A wet fingertip presses this part to work an ice maker, and it passes the push on to a small switch behind the front panel. The switch's round stem is 3.4 mm across, ends 17 mm above its circuit board and moves 0.3 mm; the panel's bowed inner face lies 14.4 to 15.1 mm above the board and its outer face 2.5 mm further out, with an oval opening of 10.8 × 6.4 mm. It must not come out through the opening or turn in it, and two per machine make 200,000 a year.

A soft key can hold itself on the stem and feels secure under a wet finger, so it is moulded in TPE. Its socket is 3.1 mm on a 3.4 mm stem and grips by stretch, with no clip or glue.

The socket is 4.5 mm deep in a key 7 mm high. The top then stands 19.5 mm above the board, about 2 mm out of the panel, and is still proud after the 0.3 mm stroke.

The body is an oval of 10 × 5.6 mm. It has 0.4 mm of play all round, so it doesn't rub, and the oval keeps it from turning. At its foot a flange of 12.4 × 8 mm is larger than the opening and traps the key behind the panel. The flange is 1.2 mm thick and stays about 0.7 mm or more behind the panel. The top edge is rounded by 0.8 mm for the finger.

The model, in FreeCAD:

```python
"""Key. z = 0 is its foot, 12.5 mm above the circuit board; z points out through the panel."""

from math import radians, tan
import FreeCAD as App
import Part
from FreeCAD import Vector

KEY = (5, 2.8)


def lean(height, angle):
    return abs(height) * tan(radians(angle))


def ellipse(x_radius, y_radius, z=0):
    return Part.Wire(Part.Ellipse(Vector(0, 0, z), x_radius, y_radius).toShape())


STEM_D = 3.4
KEY_H = 7
KEY_SOCKET = 4.5

foot = ellipse(KEY[0], KEY[1])
head = ellipse(KEY[0] - lean(KEY_H, 1), KEY[1] - lean(KEY_H, 1), KEY_H)
key = Part.makeLoft([foot, head], True, True)
top = max(key.Faces, key=lambda f: f.CenterOfMass.z)
key = key.makeFillet(0.8, top.Edges)

# flange that the panel traps, and socket for the switch's stem
flange = Part.Face(ellipse(KEY[0] + 1.2, KEY[1] + 1.2)).extrude(Vector(0, 0, 1.2))
socket = Part.makeCylinder((STEM_D - 0.3) / 2, KEY_SOCKET)

result = key.fuse(flange).cut(socket).removeSplitter()
Part.show(result)
```
